A quadcopter's battery pack needs a permanent cover, 200,000 a year, that customers cannot open. With x from the centre line, y to the nose and z up from the feet, it lies on the rim of an ABS tray at z 20.2, 21.9 mm wide with 0.9 mm walls, between a curved tail plate, at y -42.2 in the middle, and the front face at y 17.5; the pack slides under a roof at z 21.3. The soft cell below reaches z 19.25 from y -20.4 to 9.6, may swell, and carries a 1.4 mm foam pad; ahead of it a protection board, 19.4 mm wide, stands upright from y 11.5 to 12.3 and reaches z 19.75; the tray's front wall has a notch, 8.2 mm wide at z 17.8 and 8.4 mm at the rim, above a socket that ends at z 17.8.

Screws or clips could be opened and would need room that the pack doesn't have, so the lid is welded by ultrasound. That asks for the tray's own material, ABS. A moulded ridge under the lid, 0.4 mm wide and 0.3 mm high, runs along the middle of the tray's side and front walls and melts first.

The lid is 1 mm thick, which puts its top 0.1 mm under the roof. Its upper edges are chamfered. Lips 0.8 mm deep locate it inside the side walls, but only behind and ahead of the cell, so nothing hard presses on the pouch. Over the cell the flat underside squeezes the foam from 1.4 to 0.95 mm, which holds the cell still and gives way as it swells. At the front a tongue reaches down to 0.1 mm above the socket and closes the notch.

The model, in build123d:

```python
"""Battery lid. Lips behind and ahead of the cell locate it, and a tongue closes the socket's notch"""

import math
from build123d import *

WALL = 1.05
DRAFT = 1.5
SHUT_OFF = 3  # the lean of an opening's edges, along which the mould's halves shut on each other
BELLY = 10.2
FLOOR = BELLY + WALL
WAIST = 13.5
TAIL_Y, TAIL_CORNER_Y, TAIL_R = -42.6, -41.1, 80
LEAD_IN, SLIP = 0.3, 0.1  # SLIP: the gap on each side of what is only laid in
CASE_W, CASE_LOW, CASE_HIGH, CASE_WALL = 21.9, FLOOR + 0.1, 21.2, 0.9
LID_T = 1
CASE_RIM, CASE_FLOOR = CASE_HIGH - LID_T, CASE_LOW + CASE_WALL
DIRECTOR_W, DIRECTOR_H = 0.4, 0.3  # the ridge under the lid that melts in the weld
CASE_FACE_Y = -43.7
CASE_FRONT = 17.5
CASE_R = 1.6
END_PLATE_T = 1.1
BAY_MOUTH_Y = -39.8
CELL_FRONT = 9.6
CELL_POCKET = 31
CONTACT_H = 7.5
CONTACT_Y = 11.5
PLUG_Z = CASE_FLOOR + CONTACT_H / 2
PLUG_W = 7.6
PLUG_H = 3.6


def lean(height, angle):
    return abs(height) * math.tan(math.radians(angle))


def whole(half):
    """A right half outline and its mirror image, anticlockwise."""
    return [*half, *((-p[0], *p[1:]) for p in reversed(half) if p[0])]


def profile(points, z, inset=0.0, least_r=0.2):
    """The face inside an anticlockwise outline at height z, moved in by inset; its rounded corners keep least_r."""
    corners = []
    for a, b, c in zip(points[-1:] + points, points, points[1:] + points[:1]):
        u, v = (Vector(b[:2]) - Vector(a[:2])).normalized(), (Vector(c[:2]) - Vector(b[:2])).normalized()
        corner = Vector(b[:2]) + Vector(-u.Y - v.Y, u.X + v.X) * (inset / (1 + u.dot(v)))
        radius = max(b[2] - math.copysign(1, u.cross(v).Z) * inset, least_r) if len(b) > 2 else 0
        corners.append((corner, radius))
    with BuildSketch() as sketch:
        Polygon(*(corner for corner, _ in corners), align=None)
        for corner, radius in corners:
            if radius:
                fillet(sketch.vertices().sort_by_distance(corner)[0], radius)
    return sketch.face().moved(Location((0, 0, z)))


def stack(points, *levels, least_r=0.2):
    """A ruled solid through one outline at several (height, inset)."""
    return Solid.make_loft([profile(points, z, inset, least_r).outer_wire() for z, inset in levels], ruled=True)


def block(x0, x1, y0, y1, z0, z1, draft=0.0):
    """A box with its sizes at z0; the sides lean in toward z1 by the draft."""
    (x0, x1), (y0, y1), off = sorted((x0, x1)), sorted((y0, y1)), lean(z1 - z0, draft)
    if not draft:
        return Solid.make_box(x1 - x0, y1 - y0, abs(z1 - z0), Plane((x0, y0, min(z0, z1))))
    if z1 < z0:
        x0, x1, y0, y1, z0, z1, off = x0 + off, x1 - off, y0 + off, y1 - off, z1, z0, -off
    return Solid.make_wedge(x1 - x0, z1 - z0, y1 - y0, off, off, x1 - x0 - off, y1 - y0 - off, Plane((x0, y1, z0), (1, 0, 0), (0, -1, 0)))


def both(*solids):
    """Features of the right side, and the same on the left."""
    return [s for solid in solids for s in (solid, solid.mirror(Plane.YZ))]


def end_face(y, half, depth):
    """Outline of a piece that closes the tail: its face is curved like the tail and stands at y; depth is its thickness at the sides."""
    slope = (TAIL_CORNER_Y - TAIL_Y) / WAIST
    return [(0, y, 0.9 * min(half / slope, TAIL_R)), (half, y + half * slope), (half, y + half * slope + depth)]


def case_plan(face_y, *rear_r):
    """Outline of the battery case, from a curved rear end, whose corners may be rounded, to its front."""
    middle, corner, _ = end_face(face_y, CASE_W / 2, 0)
    return whole([middle, (*corner, *rear_r), (CASE_W / 2, CASE_FRONT, CASE_R)])


def director(a, b):
    """The sharp ridge under the lid, from a to b, in which the ultrasonic weld starts. It is drawn as moulded, and melts into the tray's rim."""
    run, start = Vector(b) - Vector(a), Vector(*a, CASE_RIM)
    across = Vector(-run.Y, run.X).normalized() * (DIRECTOR_W / 2)
    return Solid.extrude(Face(Wire.make_polygon([start - across, start + across, start - Vector(0, 0, DIRECTOR_H)])), run)


lip, tongue = CASE_W / 2 - CASE_WALL - SLIP, PLUG_W / 2 + lean(PLUG_H + 2 * SLIP, SHUT_OFF)
with BuildPart() as lid:
    add(stack(case_plan(CASE_FACE_Y + END_PLATE_T + 0.15), (CASE_RIM, 0), (CASE_HIGH - LEAD_IN, lean(LID_T - LEAD_IN, DRAFT)), (CASE_HIGH, LEAD_IN)))
    for y0, y1 in (BAY_MOUTH_Y, CELL_FRONT - CELL_POCKET - 2), (CONTACT_Y + 2.3, CASE_FRONT - 1.7):
        add(both(block(lip - WALL, lip, y0, y1, CASE_RIM, CASE_RIM - 0.8, 3)))
    add(block(-tongue, tongue, CASE_FRONT - WALL - 0.1, CASE_FRONT - 0.05, CASE_RIM, PLUG_Z + PLUG_H / 2 + 0.1, DRAFT))
    x, y = (CASE_W - CASE_WALL) / 2, CASE_FRONT - CASE_WALL / 2
    add(both(director((x, BAY_MOUTH_Y), (x, y - 1.2)), director((PLUG_W / 2 + 0.5, y), (x - 1.2, y))))

result = lid.part
```
